A welding robot's turning head is driven by an upright motor above a cycloidal reducer. This part joins motor, reducer and head on one axis. Heights count down from the head's seat.

- Head, at 0: recess 183 mm across and 3 mm deep, sixteen M8 threads on a 167 mm circle, and a grease outlet at radius 66 mm.
- Motor, also at 0, standing up through the head: 95 mm pilot, 2.5 mm long, and four M6 screws on a 115 mm circle that reach 10 mm below its flange.
- Reducer, at 42 mm: flange 183 mm across with sixteen 9 mm holes on the 167 mm circle; spigot 148 mm across, entering 22 mm, with an O-ring 8 mm from the flange.
- Grease must pass from reducer to outlet.
- Load: 730 N m of torque at peak and about 1,500 N m of tilting.
- 4,000 a year.

The part is a thick ring with a floor, so I turn it from 6061-T6 hollow bar. It is 42 mm high and 182.86 mm across, which drops into the head's recess with little play.

The 148 mm bore is 25 mm deep, 3 mm more than the spigot, and opens with a 2 mm lead-in at 30° so that the O-ring isn't cut. Above it a 17 mm floor carries the 95 mm motor bore. Both bores open toward the reducer, so one chucking can keep them in line. The floor takes four M6 threads 11.5 mm deep without breaking through.

Sixteen 9 mm holes let long screws clamp reducer, ring and head together. Tilting puts 4 × 1,500 / (16 × 0.167) = 2.2 kN on the worst screw, little for an M8. Four 5 mm grease holes at radius 66 mm lie a quarter turn apart, so one meets the outlet in any of four positions of the ring.

The part in CadQuery (millimetres):

```python
"""Motor base, drawn upside down: z = 0 is the face on the head's seat, and z grows toward the reducer."""

import math
import cadquery as cq

LEAD_IN = 0.5
SEAL_LEAD, SEAL_SLOPE = 2, 30  # the lead-in of a bore that an O-ring enters: depth and degrees
SEAL_FLARE = 2 * SEAL_LEAD * math.tan(math.radians(SEAL_SLOPE))
WIDE_PLAY = 0.14
PITCH = {3: 0.5, 4: 0.7, 5: 0.8, 6: 1, 8: 1.25, 10: 1.5, 12: 1.75, 16: 2}
TAP_DRILL = {3: 2.5, 4: 3.3, 5: 4.2, 6: 5, 8: 6.8, 10: 8.5, 12: 10.2, 16: 14}
CLEARANCE = {3: 3.4, 4: 4.5, 5: 5.5, 6: 6.6, 8: 9, 10: 11, 16: 18}
DRILL_POINT = 140

SERVO_PILOT, SERVO_CIRCLE, SERVO_SCREW = 95, 115, 6
RV_RIM, RV_CIRCLE, RV_SCREW, RV_SCREWS = 183, 167, 8, 16
RV_SPIGOT_D = 148
RV_SPIGOT = 22
S_WALL = 42
S_GREASE_R = 66


def tapped(size, depth):
    """The cutter of a blind tapped hole that goes up from z = 0."""
    drill = TAP_DRILL[size]
    drill_depth = depth + 2 * PITCH[size]
    point = drill / 2 / math.tan(math.radians(DRILL_POINT / 2))
    return (
        cq.Workplane("XZ")
        .polyline([(0, -1), (size / 2, -1), (size / 2, depth), (drill / 2, depth), (drill / 2, drill_depth), (0, drill_depth + point)])
        .close()
        .revolve(360, (0, 0, 0), (0, 1, 0))
        .val()
    )


C = LEAD_IN
RIM_R = (RV_RIM - WIDE_PLAY) / 2
SPIGOT_R = RV_SPIGOT_D / 2
PILOT_R = SERVO_PILOT / 2
FLOOR = S_WALL - RV_SPIGOT - 3

MOTOR_BASE = [
    (RIM_R - C, 0),
    (RIM_R, C),
    (RIM_R, S_WALL - C),
    (RIM_R - C, S_WALL),
    (SPIGOT_R + SEAL_FLARE / 2, S_WALL),
    (SPIGOT_R, S_WALL - SEAL_LEAD),
    (SPIGOT_R, FLOOR),
    (PILOT_R, FLOOR),
    (PILOT_R, C),
    (PILOT_R + C, 0),
]
MOTOR_BASE_HOLES = (
    cq.Workplane("XY", origin=(0, 0, -1))
    .polarArray(RV_CIRCLE / 2, 180 / RV_SCREWS, 360, RV_SCREWS)
    .circle(CLEARANCE[RV_SCREW] / 2)
    .extrude(S_WALL + 2)
)
MOTOR_BASE_TAP = tapped(SERVO_SCREW, 11.5)
MOTOR_BASE_TAPS = (
    cq.Workplane("XY")
    .polarArray(SERVO_CIRCLE / 2, 45, 360, 4)
    .eachpoint(lambda loc: MOTOR_BASE_TAP.moved(loc))
)
MOTOR_BASE_WAYS = (  # for grease
    cq.Workplane("XY", origin=(0, 0, -1))
    .polarArray(S_GREASE_R, 0, 360, 4)
    .circle(5 / 2)
    .extrude(FLOOR + 2)
)

result = (
    cq.Workplane("XZ")
    .polyline(MOTOR_BASE)
    .close()
    .revolve(360, (0, 0, 0), (0, 1, 0))
    .cut(MOTOR_BASE_HOLES)
    .cut(MOTOR_BASE_TAPS)
    .cut(MOTOR_BASE_WAYS)
)
```
